Rotor shaft of a 3000 rpm servo motor, 5,000 a year. Stations run rearward from the shoulder where the customer's hub stops.

- Hub seat 19 k6, stations -40 to 0, plain, M6 centre hole.
- Lip seal for a 24 mm shaft, 2.5 to 9.5.
- Front bearing, bore 25, 14 to 29, fitted from the drive end and held both ways on the shaft.
- Rotor core, bore 26.04, 56 to 100, with a 5 mm pressed plate at each end, all fitted from the tail. The core's tongue is 4.9 wide and reaches in to 11.3 from the axis.
- Rear bearing, bore 17, 125 to 137, pressed on from the tail.
- Resolver rotor, bore 12, 144 to 168, clamped by an M10 x 0.75 nut 5 thick.
- 600 N radial at -20, 6.6 Nm peak torque.
- The seal must not wear a groove.

Parts arrive from both ends, so the diameters fall away from a 30 mm collar between stations 29 and 51. The front bearing stops on one side of it, the rotor's first plate on the other.

C45 is turned from bar, and all seats are ground between centres. It also hardens locally: the 24 mm seal track is hardened against wear. The track lies 0.5 mm a side below the 25 mm bearing seat, so the bearing passes without scratching it. A groove at station 14 takes the ring that holds the bearing.

Reliefs 0.3 mm deep let the wheel reach the shoulders. The one at station 0 leaves 18.4 mm, the most stressed section: 600 N × 20 mm over 612 mm³ is 20 MPa.

The keyway is 5 mm wide with its floor 11.2 mm from the axis. It runs out at the rear of the core seat, so the tongues slide straight in. Behind it the steps are 22, 17, 12 and 10 mm.

CAD program (CadQuery, mm):

```python
"""Shaft."""

from math import radians, tan
import cadquery as cq

LEAD_IN = 0.5
RECESS_AT = 2  # inside the rim that centres the motor's flange, the seal and all other still parts stay at least this far behind the shaft's shoulder, and so clear of a hub
SEAL_TRACK_D = 24
SEAL_W = 7
SEAL_AT = RECESS_AT + LEAD_IN
SEAL_END_AT = SEAL_AT + SEAL_W
FRONT_BEARING = (25, 52, 15)  # 6205
FRONT_BEARING_AT = 14
REAR_BEARING = (17, 40, 12)  # 6203
REAR_BEARING_AT = 125
RESOLVER_AT = 144
RESOLVER_BORE = 12
STACK_AT, SHEETS, SHEET_T = 56, 88, 0.5
STACK_L = SHEETS * SHEET_T
STACK_END_AT = STACK_AT + STACK_L
CORE_SEAT_D, COLLAR_D = 26, 30
KEYWAY_W = 5
KEYWAY_FLOOR = 11.2
END_PLATE_T = 5
SHAFT_D, SHAFT_L, SHAFT_THREAD, SHAFT_THREAD_L = 19, 40, 6, 16
SHAFT_CENTRE_D, TAIL_CENTRE_D = 9.6, 4
SHAFT_GROOVE_D = 23.9
SHAFT_GROOVE_W = 1.3
REAR_SHOULDER_D = 22
LIP_LEAD_IN, BEARING_LEAD_IN = 2, 1  # lengths of two cones, each half as high as long
RELIEF_W = 2
RELIEF_DEPTH = 0.3
BEARING_GRIP = 0.01
TAIL_THREAD = 10
TAIL_RELIEF_D = 8.8
TAIL_THREAD_AT = 167
TAIL_END_AT = 175


def lean(length, angle):
    """How far a face that leans by angle moves over length."""
    return length * tan(radians(angle))


def turned(corners):
    """A body of revolution about z, from its corners (r, z)."""
    return cq.Workplane("XZ").polyline(corners).close().revolve(360, (0, 0, 0), (0, 1, 0))


def tube(inner_d, outer_d, z0, z1):
    return cq.Workplane("XY", origin=(0, 0, z0)).circle(outer_d / 2).circle(inner_d / 2).extrude(z1 - z0)


def tapped(thread, pitch, length):
    """A blind tapped hole from z = 0 downward: the thread, the core hole beyond it and the drill's point."""
    core, depth = (thread - pitch) / 2, length + 2 * pitch
    return turned([(0, 0), (0, -depth - lean(core, 20)), (core, -depth), (core, -length), (thread / 2, -length), (thread / 2, 0)])


COLLAR_END_AT = STACK_AT - END_PLATE_T
CORE_SEAT_END_AT = STACK_END_AT + END_PLATE_T + 1
FRONT_SHOULDER_AT = FRONT_BEARING_AT + FRONT_BEARING[2]
SHAFT_SEATS = [(SHAFT_D + BEARING_GRIP, -SHAFT_L, 0), (SEAL_TRACK_D, 0, SEAL_END_AT), (FRONT_BEARING[0] + BEARING_GRIP, SEAL_END_AT, FRONT_SHOULDER_AT),
               (CORE_SEAT_D, COLLAR_END_AT, CORE_SEAT_END_AT), (REAR_BEARING[0] + BEARING_GRIP, REAR_BEARING_AT, RESOLVER_AT),
               (RESOLVER_BORE - BEARING_GRIP, RESOLVER_AT, TAIL_THREAD_AT - RELIEF_W)]
SHAFT_GROOVES = [(SHAFT_D - 2 * RELIEF_DEPTH, -RELIEF_W, 0),
                 (SHAFT_GROOVE_D, FRONT_BEARING_AT - SHAFT_GROOVE_W, FRONT_BEARING_AT),
                 (FRONT_BEARING[0] - 2 * RELIEF_DEPTH, FRONT_SHOULDER_AT - RELIEF_W, FRONT_SHOULDER_AT),
                 (CORE_SEAT_D - 2 * RELIEF_DEPTH, COLLAR_END_AT, COLLAR_END_AT + RELIEF_W / 2),
                 (REAR_BEARING[0] - 2 * RELIEF_DEPTH, REAR_BEARING_AT, REAR_BEARING_AT + RELIEF_W),
                 (RESOLVER_BORE - 2 * RELIEF_DEPTH, RESOLVER_AT, RESOLVER_AT + RELIEF_W),
                 (TAIL_RELIEF_D, TAIL_THREAD_AT - RELIEF_W, TAIL_THREAD_AT)]


def shaft_corners():
    """The shaft's outline (r, z) from the drive end to the tail."""
    end, track, front, core, rear, resolver = (d / 2 for d, _, _ in SHAFT_SEATS)
    c, tail_at = LEAD_IN, SHAFT_SEATS[-1][2]
    collar, s2, tail = COLLAR_D / 2, REAR_SHOULDER_D / 2, TAIL_THREAD / 2
    return [(end - 1, -SHAFT_L), (end, 1 - SHAFT_L), (end, 0), (track - LIP_LEAD_IN / 2, 0), (track, LIP_LEAD_IN), (track, SEAL_END_AT),
            (front, SEAL_END_AT + BEARING_LEAD_IN), (front, FRONT_SHOULDER_AT), (collar - c, FRONT_SHOULDER_AT), (collar, FRONT_SHOULDER_AT + c),
            (collar, COLLAR_END_AT), (core, COLLAR_END_AT), (core, CORE_SEAT_END_AT - c), (core - c, CORE_SEAT_END_AT),
            (s2, CORE_SEAT_END_AT), (s2, REAR_BEARING_AT), (rear, REAR_BEARING_AT), (rear, RESOLVER_AT - c), (rear - c, RESOLVER_AT), (resolver, RESOLVER_AT),
            (resolver, tail_at - c), (resolver - c, tail_at), (tail, tail_at), (tail, TAIL_END_AT - 0.7), (tail - 0.7, TAIL_END_AT)]


shaft = turned([(0, -SHAFT_L), *shaft_corners(), (0, TAIL_END_AT)])
for d, z0, z1 in SHAFT_GROOVES:
    shaft = shaft.cut(tube(d, COLLAR_D + 2, z0, z1))

keyway_end_at = CORE_SEAT_END_AT + KEYWAY_W
keyway = (
    cq.Workplane("YZ", origin=(KEYWAY_FLOOR, 0, (STACK_AT + keyway_end_at) / 2))
    .slot2D(keyway_end_at - STACK_AT + KEYWAY_W, KEYWAY_W, 90)
    .extrude(KEYWAY_W)
)
thread_hole = tapped(SHAFT_THREAD, 1, SHAFT_THREAD_L).rotate((0, 0, 0), (1, 0, 0), 180).translate((0, 0, -SHAFT_L))
shaft_centre = turned([(0, -SHAFT_L), (SHAFT_CENTRE_D / 2, -SHAFT_L), (0, lean(SHAFT_CENTRE_D / 2, 60) - SHAFT_L)])
tail_centre = turned([(0, TAIL_END_AT - lean(TAIL_CENTRE_D / 2, 60)), (TAIL_CENTRE_D / 2, TAIL_END_AT), (0, TAIL_END_AT)])

result = shaft.cut(keyway).cut(thread_hole).cut(shaft_centre).cut(tail_centre)
```
